Four air springs carry a 3,000 kg machine. This is the pot of one, standing on the floor. Heights count from the floor, angles from the levelling valve's side.
- About 8 kN goes to the floor; the relief valve opens at 6 bar.
- A rubber diaphragm, 248 mm across, is clamped on the top face at 121 mm by eight M6 screws on radius 115, the first at 22.5°. Its fold starts at radius 100.
- A partition of radius 91.9 and 6 mm thick rests at 66 mm and parts two chambers. Its cup, radius 56, hangs 52 mm lower.
- M10×1 fittings: 22° at 27 mm, 65° at 44, −24° at 20 and 76.
- At 0° a flat bracket, 38 wide, from 18 to 100 mm high, seats at radius 112 with two M5 at 68 mm, 20 apart. Air enters there at 88 mm. One pot in four has no bracket: a hose feeds it at the 22° port, and an M6×6 set screw plugs the hole at 88 mm.
- 48 a year.

Turned from solid, this pot would start as a 17 kg slug and end at about 7 kg. Forty-eight a year repay a simple pattern, so it is sand-cast in A356, mouth down, then turned inside and out. Ports, flat and threads are cut on five axes.

The threads set the wall, not the pressure. Behind the bracket's flat 20 mm remain, so 6 bar gives a hoop stress of only 0.6 × 92 / 20 = 2.8 N/mm². That thickness takes the 10 mm fitting threads and keeps the M5 holes blind.

The bore steps from radius 86 to 92 at 66 mm, which gives the partition a 6 mm ledge. Above it the mouth opens to radius 100 for the diaphragm. Outside, the pot flares from radius 114 to 130, so that the clamp screws sit in the middle of a 30 mm rim. The floor is 12 mm thick and lies on the ground.

The part in FreeCAD (millimetres):

```python
"""Isolator housing."""

import FreeCAD as App
import Part
from FreeCAD import Vector

RIGHT, UP = Vector(1, 0, 0), Vector(0, 0, 1)
LEFT = -RIGHT
DOWN = -UP
SIDES = (-1, 1)
PITCH = {2: 0.4, 3: 0.5, 4: 0.7, 5: 0.8, 6: 1, 8: 1.25, 10: 1.5, 12: 1.75, 20: 2.5}
POT_R, POT_TOP_R, POT_H, POT_CONE, POT_BLEND = 114, 130, 121, (45, 108), 80
POT_FLOOR, POT_LOWER_R, POT_UPPER_R, POT_MOUTH_R = 12, 86, 92, 100
PARTITION_Z = 66
RING_SCREW_R = 115
RING_SCREWS = 8
PORT_R = 112
POT_PORTS = {"inlet": (22, 27), "relief": (65, 44), "lower": (-24, 20), "upper": (-24, 76)}  # angle, height
LUG_W = 38
UPPER_LUG = (80, 100)
BRACKET_SCREWS = [(s * 10, 68) for s in SIDES]
VALVE_GALLERY_Z = 88


def about(size, middle=0):
    return middle - size / 2, middle + size / 2


def block(x, y, z, r):
    """A block between limits; its edges along x have the radius r."""
    box = Part.makeBox(x[1] - x[0], y[1] - y[0], z[1] - z[0], Vector(x[0], y[0], z[0]))
    return box.makeFillet(r, [e for e in box.Edges if e.BoundBox.XLength > 1])


def turned(profile):
    """A profile of (radius, z), revolved about z."""
    points = [Vector(r, 0, z) for r, z in profile]
    face = Part.Face(Part.makePolygon(points + points[:1]))
    return face.revolve(Vector(0, 0, 0), UP, 360)


def holes(body, points, way, d, depth):
    for point in points:
        body = body.cut(Part.makeCylinder(d / 2, depth, point, way))
    return body


def threaded(body, points, way, m, depth, pitch=None):
    """Threads that run through, or into a drilling; they are drawn plain, whatever their pitch."""
    return holes(body, points, way, m, depth)


def tapped(body, points, way, m, depth):
    """Blind threads; the core hole runs three pitches deeper."""
    body = threaded(body, points, way, m, depth)
    return holes(body, points, way, round(m - PITCH[m], 1), depth + 3 * PITCH[m])


def radial(angle):
    return App.Rotation(UP, angle).multVec(RIGHT)


def pot_port(name, r=PORT_R):
    angle, z = POT_PORTS[name]
    return radial(angle) * r + UP * z


def circle_of(count, r, z, start=0):
    return [radial((k + start) * 360 / count) * r + UP * z for k in range(count)]


def ring_screws(z):
    return circle_of(RING_SCREWS, RING_SCREW_R, z, 0.5)


housing = turned([(0, 0), (POT_R - 2, 0), (POT_R, 2), (POT_R, POT_CONE[0]), (POT_TOP_R, POT_CONE[1]), (POT_TOP_R, POT_H),
                  (POT_MOUTH_R, POT_H), (POT_UPPER_R, POT_H - 15), (POT_UPPER_R, PARTITION_Z), (POT_LOWER_R, PARTITION_Z),
                  (POT_LOWER_R, POT_FLOOR + 3), (POT_LOWER_R - 3, POT_FLOOR), (0, POT_FLOOR)])
housing = housing.makeFillet(POT_BLEND, [e for e in housing.Edges if isinstance(e.Curve, Part.Circle)
                                         and abs(e.CenterOfMass.z - POT_CONE[0]) < 0.01])
housing = tapped(housing, ring_screws(POT_H), DOWN, 6, 15)
for name, (angle, _) in POT_PORTS.items():
    housing = holes(housing, [pot_port(name, POT_TOP_R)], -radial(angle), 20, POT_TOP_R - PORT_R)
    housing = threaded(housing, [pot_port(name)], -radial(angle), 10, 10, pitch=1)
    housing = holes(housing, [pot_port(name)], -radial(angle), 9, 30)
housing = housing.cut(block((PORT_R, POT_TOP_R), about(LUG_W + 8), (14, UPPER_LUG[1] + 4), 4))
housing = tapped(housing, [Vector(PORT_R, y, z) for y, z in BRACKET_SCREWS], LEFT, 5, 12.5)
valve_gallery = Vector(PORT_R, 0, VALVE_GALLERY_Z)
housing = threaded(housing, [valve_gallery], LEFT, 6, 8)  # the levelling valve's air comes in
housing = holes(housing, [valve_gallery], LEFT, 5, PORT_R - POT_UPPER_R + 2)

result = housing
Part.show(result)
```
